Each driven wheel of our indoor robot needs a final gear on its axle. The wheel turns at up to 32 rpm in both directions, with 20 Nm continuous and 40 Nm peak, in a closed, greased case.

The mating pinion has 21 teeth of module 1.5, 20° pressure angle, at 68.25 mm centre distance. The ratio is 10:3.

Take the outer bearing's inner face as zero, inward positive. The axle's 30 mm seat, ground 0.04 mm oversize, runs from 0 to 25 mm and ends at a 36 mm collar. Its key is 8 × 7 × 18 mm, centred at 15 mm and standing 3 mm proud. The pinion's teeth cover 3 to 27 mm. The case leaves a radius of 57 mm.

Two gears a year.

Seventy teeth give the ratio, and (21 + 70) × 1.5 / 2 = 68.25 mm confirms the centres. The tip diameter is 108 mm, which leaves 3 mm to the case all round.

At peak the teeth carry 40 / 0.0525 = 762 N. Over 19 mm of full face that is about 62 MPa of bending. Quenched and tempered 42CrMo4 bar is also hard enough for the tooth flanks, and it can be hobbed without later hardening and grinding.

The blank is a plain disc, 20 mm wide. It sits against the collar and ends 5 mm short of the bearing, and the wider pinion covers it completely. A hub would add nothing, because the 30 mm bore is pressed on over the full width.

The broached 8 mm keyway carries the torque: 40 / 0.015 = 2,670 N on 10 × 3 mm of straight key is 89 MPa. Teeth are thinned by 0.1 mm for running play.

The model, in build123d:

```python
"""Axle gear. z = 0 is the outer bearing's inner face, and z runs outward, so the brief's inward distances are negative here."""

import math
from collections import namedtuple
from build123d import *

UP = (0, 0, 1)
LEAD_IN = 0.5
Key = namedtuple("Key", "width height length shaft_depth hub_depth")
HUB_KEY = Key(8, 7, 18, 4, 3.3)
WHEEL_KEY = Key(8, 7, 36, 4, 3.3)
MODULE, BACKLASH = 1.5, 0.1
AXLE_TEETH = 70
AXLE_KEYS = [(-15, 30, HUB_KEY), (57, 25, WHEEL_KEY)]  # z, diameter, key
AXLE_GEAR = [(-25, MODULE * (AXLE_TEETH + 2)), (-5, 0)]


def block(x, y, z, mode=Mode.ADD):
    """A box between two values on each axis."""
    with Locations((min(x), min(y), min(z))):
        Box(abs(x[1] - x[0]), abs(y[1] - y[0]), abs(z[1] - z[0]), align=Align.MIN, mode=mode)


def across(width):
    return (-width / 2, width / 2)


def contour(steps, inside=False, chamfer=LEAD_IN):
    """The (z, radius) line of a stepped shaft or bore; corners that stand out are chamfered."""
    line, out = [], -1 if inside else 1
    radii = [None, *[d / 2 for _, d in steps[:-1]], None]
    for k, ((z0, d), (z1, _)) in enumerate(zip(steps, steps[1:])):
        r = d / 2
        proud = [other is None or out * (r - other) > 1.5 * chamfer for other in (radii[k], radii[k + 2])]
        line += [(z0, r - out * chamfer), (z0 + chamfer, r)] if proud[0] else [(z0, r)]
        line += [(z1 - chamfer, r), (z1, r - out * chamfer)] if proud[1] else [(z1, r)]
    return line


def lines(outside, bore=None):
    """Outer and inner line of a turned piece; the bore is a diameter or a list of steps."""
    if bore is None:
        return contour(outside), [(outside[0][0], 0), (outside[-1][0], 0)]
    return contour(outside), contour(bore if isinstance(bore, list) else [(outside[0][0], bore), outside[-1]], True)


def half_section(outer, inner):
    with BuildSketch(Plane.XZ) as sketch:
        Polygon(*[(r, z) for z, r in outer + inner[::-1]], align=None)
    return sketch.sketch


def turn(outside, bore=None):
    revolve(half_section(*lines(outside, bore)), Axis.Z)


def keyway(d, key, z0, z1):
    """A keyway through a hub, on its +x side."""
    block((0, d / 2 + key.hub_depth), across(key.width), (z0, z1), Mode.SUBTRACT)


def teeth(count, module, backlash, helix=0):
    """The section of an involute gear, 20 degrees, with a tooth on +x."""
    pitch = count * module / math.cos(math.radians(helix)) / 2
    pressure = math.atan(math.tan(math.radians(20)) / math.cos(math.radians(helix)))
    base, tip, root = pitch * math.cos(pressure), pitch + module, pitch - 1.25 * module

    def half_angle(r):
        slope = math.acos(min(base / r, 1))
        return math.pi / 2 / count - backlash / 2 / pitch + math.tan(pressure) - pressure - math.tan(slope) + slope

    def point(r, angle):
        return (r * math.cos(angle), r * math.sin(angle), 0)

    low, edges = max(base, root), []
    for k in range(count):
        mid, step = 2 * math.pi * k / count, 2 * math.pi / count
        rising, falling = ([point(r, mid + i * half_angle(r)) for r in (low, pitch, tip)] for i in (-1, 1))
        feet = [point(root, mid - half_angle(low)), point(root, mid + half_angle(low)), point(root, mid + step - half_angle(low))]
        edges += [Edge.make_three_point_arc(*rising), Edge.make_line(rising[2], falling[2]), Edge.make_three_point_arc(*falling), Edge.make_line(*feet[1:])]
        if low > root:
            edges += [Edge.make_line(feet[0], rising[0]), Edge.make_line(falling[0], feet[1])]
    return Face(Wire(edges))


def cut_teeth(count, z0, z1):
    """Spur teeth on a turned blank."""
    gaps = Face(Wire.make_circle(MODULE * (count + 4) / 2), [teeth(count, MODULE, BACKLASH).outer_wire()])
    extrude(Pos(0, 0, z0) * gaps, z1 - z0, UP, mode=Mode.SUBTRACT)


with BuildPart() as part:
    turn(AXLE_GEAR, AXLE_KEYS[0][1])
    cut_teeth(AXLE_TEETH, AXLE_GEAR[0][0], AXLE_GEAR[1][0])
    keyway(*AXLE_KEYS[0][1:], AXLE_GEAR[0][0], AXLE_GEAR[-1][0])

result = part.part
```
